When a robot vacuum cleaner stops or its dust bin is carried to the waste basket, dirt must not fall back down the inlet chimney. This part shuts the chimney's top and opens by the airflow alone.

Measured from the centre of the chimney's mouth, on its flat top face:

- mouth 12.2 x 42.2 mm, the long side across the robot, with a rim 1.7 mm wide;
- two plastic pegs, 3.1 mm across, 12 mm behind the centre and ±13 mm to the sides, whose ends are later formed into heads;
- the bin's front wall, 12.3 mm ahead;
- free height above for a swing of 60°.

The fan can pull about 1.2 kPa. The part opens and shuts at every start, among dust, grit and hair, and the bin may be rinsed. We need 100,000 a year.

A hinge with a pin would clog with hair, so the flap is its own hinge: a sheet that is held at the rear and bends up in front. Silicone stays supple, takes rinsing and lies down again by itself. At 0.5 mm thick it weighs only 0.0005 x 1,150 x 9.81 = 6 Pa, next to nothing against the fan's 1.2 kPa.

The sheet is 46.1 mm wide and reaches 8 mm ahead of the mouth's centre. That overlaps the opening by about 1.9 mm on three sides and covers the whole rim, while the front wall stays more than 4 mm away. At the rear it runs 4.6 mm past the pegs' centres, which leaves 3 mm of material behind the holes.

The holes are 3.2 mm, an easy fit on the pegs, and the formed heads hold the sheet down. Corners of 2 mm radius keep it from tearing or curling. A flat outline with two holes comes off a steel-rule die in one stroke.

The part in FreeCAD (millimetres):

```python
"""Inlet flap. The centre of the chimney's mouth lies at x = -14, y = 0, z = 42, and the front is toward -x."""

import FreeCAD as App
import Part
from FreeCAD import Vector


def pair(x, y):
    return [(x, -y), (x, y)]


SLOT_X0 = -19
SLOT_Y = 20
SPIGOT_WALL = 1.2
CHIMNEY_TOP = 42
FLAP_PEGS = pair(-2, 13)
CHIMNEY_OUT = SPIGOT_WALL + 0.35  # the chimney is 13 x 43 at its foot, where 4 litres a second rise at 7 m/s, and narrows to its mouth
FLAP_T = 0.5
PEG_D = 3.1

x0 = SLOT_X0 - CHIMNEY_OUT - 1.5
x1 = FLAP_PEGS[0][0] + 4.6
y1 = SLOT_Y + CHIMNEY_OUT + 1.5

flap = Part.makeBox(x1 - x0, 2 * y1, FLAP_T, Vector(x0, -y1, CHIMNEY_TOP))
corners = [e for e in flap.Edges if e.BoundBox.ZLength > FLAP_T / 2]
flap = flap.makeFillet(2, corners)

holes = [Part.makeCylinder((PEG_D + 0.1) / 2, FLAP_T + 2, Vector(x, y, CHIMNEY_TOP - 1)) for x, y in FLAP_PEGS]

result = flap.cut(holes)
Part.show(result)
```
